This plate closes the top of a dough mixer's base and carries both the bowl's spindle and the column. 300 a year. Positions run rearward (x) and sideways (y) from the bowl's axis.

- It lies inside a welded skirt: x -134 to 625, y ±175, front corners cut at 45° with 48 mm legs.
- Bowl spindle at 0: a 100 mm barrel passes down through the plate; its flange stands on top, with four M10 screws from below on a 122 mm circle.
- A 30 mm upright shaft at x 331.5. Its bearing has two M14 bolts at y ±58.5 and must slide 1 mm forward and 14 mm back to tighten chains.
- The column, 326 mm wide, stands on it: sides from x 232 to 622, front at x 280.
- Electrics take two M6 bolts at (427, ±110), and an earth stud M6 at (520, 125). The bolts are reached only from above.
- Load: 600 N of dough; 917 N sideways 187 mm above the plate, either way; and 1300 N from the bowl's chain, which pulls on the spindle 83 mm below the plate's top: 1260 N rearward, and 333 N sideways against the 917 N.
- Flour dust, damp floor.

The spindle puts 917 N x 187 mm = 171 Nm of tilting moment into this plate, to either side as the bowl reverses. The chain's tight side leans 15° from straight back. Its sideways part acts against the 917 N, but below the plate, so it adds 333 N x 83 mm = 28 Nm and makes that 199 Nm. Its rearward part puts in 1260 N x 83 mm = 105 Nm at right angles, which makes 225 Nm together. I use 6 mm mild steel, laser-cut, welded to the skirt all round and powder coated with the frame. The outline is 0.1 mm smaller than the skirt on every side, so it drops in and still locates.

The spindle's hole is 100.5 mm, a clearance only, since a laser-cut hole is no bearing fit. Its four screw holes are 11 mm.

For the chain shaft I cut three parallel slots, each with 15 mm between end centres: 34 mm wide for the shaft and 15.5 mm for the M14 bolts. They are set off centre to give 1 mm forward and 14 mm back.

The three M6 holes are tapped straight into the plate. Six millimetres is six pitches of thread, so no nuts are needed beneath. Plug all three for the powder coating, and mask a 14 mm circle round the earth stud's hole on top, so that its lug meets bare steel.

CAD program (CadQuery, mm):

```python
"""Base deck."""

from math import cos, radians, sin
import cadquery as cq

WALL = 3
DECK = 6
NOSE, FIT_UP = 50, 0.1
BASE = (-137, 628, 178)
TRANSFER_X = 331.5
TAKE_UP, CHAIN_SLACK = 15, 1  # the transfer shaft slides 1 in and 14 out: more than a pair of links, which is then taken out
HOUSING_D = 100
HOUSING_PCD = 122
BORE = 30
UNIT_BOLTS = [(0, -58.5), (0, 58.5)]
RACK_X = 405
RACK_BOLTS = [(RACK_X + 22, y) for y in (-110, 110)]
EARTH_AT = (520, 125)


def polar(diameter, turn=45):
    """Four places on a bolt circle."""
    return [(diameter / 2 * cos(radians(turn + a)), diameter / 2 * sin(radians(turn + a))) for a in range(0, 360, 90)]


def corners(plan, inset):
    """The corners of the base, drawn in by the inset, from the rear one at -y round the front."""
    front, rear, half, nose = plan[0] + inset, plan[1] - inset, plan[2] - inset, NOSE - inset * (2 - 2**0.5)
    return [(rear, -half), (front + nose, -half), (front, nose - half), (front, half - nose), (front + nose, half), (rear, half)]


def outline(plan, inset):
    return cq.Workplane("XY").polyline(corners(plan, inset)).close().extrude(DECK).edges("|Z").fillet(WALL)


def deck(plan, shaft_x):
    """A deck with the seat of a bearing housing and the slots in which the transfer shaft tightens the chains."""
    seat = cq.Workplane("XY", origin=(shaft_x, 0, 0))
    slots = cq.Workplane("XY", origin=(TRANSFER_X + TAKE_UP / 2 - CHAIN_SLACK, 0, 0))
    return (
        outline(plan, WALL + FIT_UP)
        .cut(seat.circle(HOUSING_D / 2 + 0.25).extrude(DECK))
        .cut(seat.pushPoints(polar(HOUSING_PCD)).circle(5.5).extrude(DECK))
        .cut(slots.slot2D(TAKE_UP + BORE + 4, BORE + 4).extrude(DECK))
        .cut(slots.pushPoints(UNIT_BOLTS).slot2D(TAKE_UP + 15.5, 15.5).extrude(DECK))
    )


holes = cq.Workplane("XY").pushPoints([*RACK_BOLTS, EARTH_AT]).circle(3).extrude(DECK)
plate = deck(BASE, 0).cut(holes)

result = plate
```
